We need the left side of a tall cabinet for dry rooms, 5,000 a year. Datum: inside face, rear edge, mid-height; y forwards, z up, in mm.

- Floor and crown: at z ±821.5. Connector bolts, 6 outside the inside face at y 64 and 320, reach in 24 from the floor and 34 from the crown. Each takes a cam 12 across and 9 high.
- Front stile: at y 369, dowels at z ±240 and ±720.
- Two fixed shelves: centred at z ±444. Their bolts screw in at y 64 and 320, 1.5 below centre; dowels at y 96 and 288.
- Loose shelves: 5 mm pins at y 37 and 332, z −155 and 141, and 64 above and below.
- Back: 3 x 20 screws at z ±128, ±384, ±500, ±750.

Dowels are 6 x 30, 9.5 deep in faces and 20.5 in edges. Edge dowels and screws lie 7.5 outside the inside face; floor and crown dowels at y 96 and 288. Load: 600 N down.

Strength is no issue: 600 N on a section of 15 x 369 mm is 0.11 N/mm². The fittings decide the thickness.

I take 15 mm MDF, sawn to 369 x 1,643 mm, bored on a jig and painted. The dowels and back screws then run in the middle of the edges.

The cams and the shelf bolts are the tight spots. The jig's drills are pointed, and a 12 mm point adds 3.6 mm. I bore 8.5 mm deep and let the cam's chamfer sit in the cone, which leaves 2.9 mm under the tip. The 7 mm bores for the bolts are 20 mm deep from the bottom edge and 30 mm from the top.

The shelf bolts get 5 mm holes, 11.5 mm deep; the drill's point adds 1.5 mm, which leaves 2 mm behind them. The twelve pin holes are 9.5 mm deep. No hole breaks through the outside face, so it can be painted as it is.

CAD program (FreeCAD, mm):

```python
"""Left side. The origin is the brief's datum, but y runs to the rear: the front edge lies at y = -369."""

import FreeCAD as App
import Part
from FreeCAD import Vector

DEPTH = 400
HEIGHT = 1808
BOARD, BACK_T = 15, 3  # thickness of sides and back
OVERHANG = 13  # of floor and top, at the front and both ends
PLINTH_H = 75
PLINTH_LIFT = 2
CROWN_H = 58
CASE_D = DEPTH - BACK_T
BODY_D = CASE_D - OVERHANG
FLOOR_Z, CROWN_Z = PLINTH_LIFT + PLINTH_H + BOARD, HEIGHT - BOARD - CROWN_H
BODY_H = CROWN_Z - FLOOR_Z
SIDE_D = BODY_D - BOARD
SHELF_PITCH = 296
SHELF_STEP = 64
FIXED_Z = [k * SHELF_PITCH - BOARD / 2 for k in (-1.5, 1.5)]
LOOSE_Z = [k * SHELF_PITCH - BOARD / 2 for k in (-0.5, 0.5)]
SEAT_D = 3
BACK_SCREW_Z = (-750, -500, -384, -128, 128, 384, 500, 750)
PIN_D, PIN_Y = 5, (-37, -332)  # shelf pins of the 32 mm system
PIN_Z = [z + SEAT_D - PIN_D / 2 for z in LOOSE_Z]
CAM_Y, BOLT_LONG, BOLT_SHORT = (-64, -320), 34, 24  # standard cams, 24 or 34 from the edge
CAM_D, CAM_H, CAM_CHAMFER = 12, 9, 0.5
CAM_AXIS = 6
DOWEL_D = 6
DOWEL_L = 30
DOWEL_IN_FACE = 9.5
DOWEL_Y = (-96, -288)
STILE_DOWEL_Z = (-720, -240, 240, 720)
FACE_DOWEL, EDGE_DOWEL = (DOWEL_D, DOWEL_IN_FACE + 0.5), (DOWEL_D, DOWEL_L - DOWEL_IN_FACE + 1.5)
BOLT_PILOT, BOLT_BORE, PIN_HOLE = (5, 11.5), 7, (PIN_D, 9.5)
BACK_PILOT = (2, 18)
SIDE_ENDS = ((-1, BOLT_SHORT), (1, BOLT_LONG))


def bores(points, direction, d, depth):
    """Cutters for equal holes that run from the points along the direction."""
    return [Part.makeCylinder(d / 2, depth, point, direction) for point in points]


panel = Part.makeBox(BOARD, SIDE_D, BODY_H, Vector(-BOARD, -SIDE_D, -BODY_H / 2))

# inner face: cams with a drill point, bolt pilots, shelf pins and dowels
inward = Vector(-1, 0, 0)
cam_depth = CAM_H - CAM_CHAMFER
cam = Part.makeCylinder(CAM_D / 2, cam_depth, Vector(0, 0, 0), inward).fuse(
    Part.makeCone(CAM_D / 2, 0, 0.3 * CAM_D, Vector(-cam_depth, 0, 0), inward)
)
cam_points = [Vector(0, y, e * (BODY_H / 2 - bolt)) for e, bolt in SIDE_ENDS for y in CAM_Y]
panel = panel.cut([cam.translated(point) for point in cam_points])

pilot_points = [Vector(0, y, z + CAM_AXIS) for z in FIXED_Z for y in CAM_Y]
pin_points = [Vector(0, y, z + k * SHELF_STEP) for y in PIN_Y for z in PIN_Z for k in (-1, 0, 1)]
dowel_points = [Vector(0, y, z + BOARD / 2) for z in FIXED_Z for y in DOWEL_Y]
for points, (d, depth) in (
    (pilot_points, BOLT_PILOT),
    (pin_points, PIN_HOLE),
    (dowel_points, FACE_DOWEL),
):
    panel = panel.cut(bores(points, inward, d, depth))

# back edge: screws of the back
screw_points = [Vector(-BOARD / 2, 0, z) for z in BACK_SCREW_Z]
panel = panel.cut(bores(screw_points, Vector(0, -1, 0), *BACK_PILOT))

# bottom and top ends: cam bolts and dowels
for e, bolt in SIDE_ENDS:
    end_z = e * BODY_H / 2
    inward = Vector(0, 0, -e)
    bolt_points = [Vector(-CAM_AXIS, y, end_z) for y in CAM_Y]
    panel = panel.cut(bores(bolt_points, inward, BOLT_BORE, bolt - 4))
    dowel_points = [Vector(-BOARD / 2, y, end_z) for y in DOWEL_Y]
    panel = panel.cut(bores(dowel_points, inward, *EDGE_DOWEL))

# front edge: dowels of the stile
stile_points = [Vector(-BOARD / 2, -SIDE_D, z) for z in STILE_DOWEL_Z]
panel = panel.cut(bores(stile_points, Vector(0, 1, 0), *EDGE_DOWEL))

result = panel
Part.show(result)
```
